- Top half of a drill press's belt cover: keeps fingers out, opens for changing speed.
- Datum: seam plane and column axis; front is -y.
- Tray below: 254 mm wide at y = -462, 214 mm at y = 298, front bowed out 18 mm, flat rim 5 mm wide.
- Inside: pulley 190 mm across at y = -326, up to 59 mm high, with a 22 mm spindle end on its axis rising to 93 mm. Motor pulley 124 mm across, up to 59 mm high, its axis sliding between y = 193 and 225.
- Hinges on the left, axis at x = -154; M3 screws at x = -138, y = -322, -278, 88 and 132.
- The screws are tapped into a steel hinge rail, 18 x 510 x 3 mm, centred at x = -138, y = -95 and spot-welded on top of the lid's flange before coating; it spreads the hinges' torque along the sheet.
- A switch tongue's bracket is fixed inside the right wall at y = -188.
- Opened from the right, one hand, to 100 degrees.
- 1,500 a year.

A closed, rattle-free shell with no seams suits deep drawing. I use 1 mm DC01, drawn in two steps, then trimmed, pierced and powder coated. The draw asks for 32 mm corners in plan and walls that lean in 4 degrees.

The walls are 87 mm high, which leaves 86 mm inside. The spindle's end rises to 93 mm and would hit a flat top. A raised crown adds 12 mm, so the end clears by 5 mm, and the whole lid need not be taller.

The lean costs room at the top of the pulleys. At 59 mm up, the motor pulley still clears the rear wall by about 6 mm at the end of its slide. The front pulley has over 20 mm at each side.

A 5 mm rim meets the tray's. On the left it widens into a flange 510 mm long with four 4 mm holes for the hinge screws. On the right a tab 80 mm long stands about 17 mm past the rim for the fingers.

The part in FreeCAD (millimetres):

```python
"""Lid."""

import math

import FreeCAD as App
import Part
from FreeCAD import Vector

COVER_FRONT, COVER_BOW, COVER_REAR, COVER_HALF, COVER_R = -462, 18, 298, (127, 107), 32
COVER_T = 1
LID_H = 87
CROWN_H = 12
RIM = 5
COVER_DRAFT = 4
HINGE_Y = (-300, 110)
RAIL_X = -138
RAIL_Y = sum(HINGE_Y) / 2
RAIL_W = 18
RAIL_L = 510
HINGE_HOLES = (-22, 22)
HINGE_SCREWS = [(RAIL_X, y + dy) for y in HINGE_Y for dy in HINGE_HOLES]
LID_TAB = (140, -130, 80)


def cover_plan(inset, z=0, draw_in=0):
    """The rounded outline at height z; draw_in moves it inward about the same corner centres."""
    (front, rear), y = COVER_HALF, COVER_FRONT
    corner_r = max(COVER_R - inset, 16)
    depth = inset + corner_r
    r = corner_r - draw_in

    # bow circle and outward normal of the right side
    bow_r = (front**2 + COVER_BOW**2) / (2 * COVER_BOW)
    bow_y = y - COVER_BOW + bow_r
    side = math.hypot(COVER_REAR - y, front - rear)
    nx, ny = (COVER_REAR - y) / side, (front - rear) / side

    # centres of the right corners
    reach = front * nx + y * ny - depth
    rear_y = COVER_REAR - depth
    rear_x = (reach - rear_y * ny) / nx
    across = reach - bow_y * ny
    along = math.sqrt((bow_r - depth) ** 2 - across**2)
    front_x = across * nx + along * ny
    front_y = bow_y + across * ny - along * nx

    def on_corner(x, y, dx, dy):
        length = math.hypot(dx, dy)
        return Vector(x + r * dx / length, y + r * dy / length, z)

    def left(point):
        return Vector(-point.x, point.y, point.z)

    ux, uy = front_x / (bow_r - depth), (front_y - bow_y) / (bow_r - depth)
    bow_mid = Vector(0, y - COVER_BOW + inset + draw_in, z)
    bow_end = on_corner(front_x, front_y, ux, uy)
    front_mid = on_corner(front_x, front_y, ux + nx, uy + ny)
    side_start = on_corner(front_x, front_y, nx, ny)
    side_end = on_corner(rear_x, rear_y, nx, ny)
    rear_mid = on_corner(rear_x, rear_y, nx, ny + 1)
    rear_end = on_corner(rear_x, rear_y, 0, 1)

    curves = [
        Part.Arc(left(side_start), left(front_mid), left(bow_end)),
        Part.Arc(left(bow_end), bow_mid, bow_end),
        Part.Arc(bow_end, front_mid, side_start),
        Part.LineSegment(side_start, side_end),
        Part.Arc(side_end, rear_mid, rear_end),
        Part.LineSegment(rear_end, left(rear_end)),
        Part.Arc(left(rear_end), left(rear_mid), left(side_end)),
        Part.LineSegment(left(side_end), left(side_start)),
    ]
    return Part.Wire([curve.toShape() for curve in curves])


def drafted(inset, z, height, taper):
    foot = cover_plan(inset, z)
    top = cover_plan(inset, z + height, height * math.tan(math.radians(taper)))
    return Part.makeLoft([foot, top], True, True)


def fillet_top(form, radius):
    top = max(form.Faces, key=lambda face: face.CenterOfMass.z)
    return form.makeFillet(radius, top.Edges)


def fillet_foot(form, radius):
    """Fillet the inner outline of the second level face from below."""
    level = [
        face
        for face in form.Faces
        if isinstance(face.Surface, Part.Plane) and abs(face.Surface.Axis.z) > 0.99999
    ]
    ledge = sorted(level, key=lambda face: face.CenterOfMass.z)[1]
    inner = min(ledge.Wires, key=lambda wire: wire.Length)
    return form.makeFillet(radius, inner.Edges)


def cover_form(height, crown, wall):
    """The press form on a slab: wall = 0 gives the sheet's inside, wall = COVER_T its outside."""
    form = drafted(COVER_T - wall, wall, height - COVER_T, COVER_DRAFT)
    form = fillet_top(form, 8 + wall)
    top = height - COVER_T + wall
    form = form.fuse(drafted(24 - wall / 2, top, crown, 30))
    form = fillet_top(form, 6 + wall)
    form = fillet_foot(form, 5 - wall)
    slab = Part.makeBox(
        440, COVER_REAR - COVER_FRONT + 200, 30 + wall, Vector(-220, COVER_FRONT - 110, -30)
    )
    return fillet_foot(form.fuse(slab), 4 - wall)


def rounded_box(length, width, height, radius, corner):
    box = Part.makeBox(length, width, height, corner)
    upright = [e for e in box.Edges if abs(e.Vertexes[0].Z - e.Vertexes[1].Z) > height / 2]
    return box.makeFillet(radius, upright)


def cover_shell(height, crown):
    reach = height + crown + 5
    # flange for the hinge rail
    flange = rounded_box(
        2 * RAIL_W, RAIL_L, 2 * reach, 3, Vector(RAIL_X - RAIL_W / 2, RAIL_Y - RAIL_L / 2, -reach)
    )
    tab = rounded_box(
        LID_TAB[0], LID_TAB[2], 2 * reach, 10, Vector(0, LID_TAB[1] - LID_TAB[2] / 2, -reach)
    )
    screws = [Part.makeCylinder(2, 2 * reach, Vector(x, y, -reach)) for x, y in HINGE_SCREWS]
    trim = Part.Face(cover_plan(-RIM, -reach)).extrude(Vector(0, 0, 2 * reach))
    trim = trim.fuse([flange, tab]).cut(screws)

    shell = cover_form(height, crown, COVER_T).cut(cover_form(height, crown, 0))
    return shell.common(trim)


result = cover_shell(LID_H, CROWN_H)
Part.show(result)
```
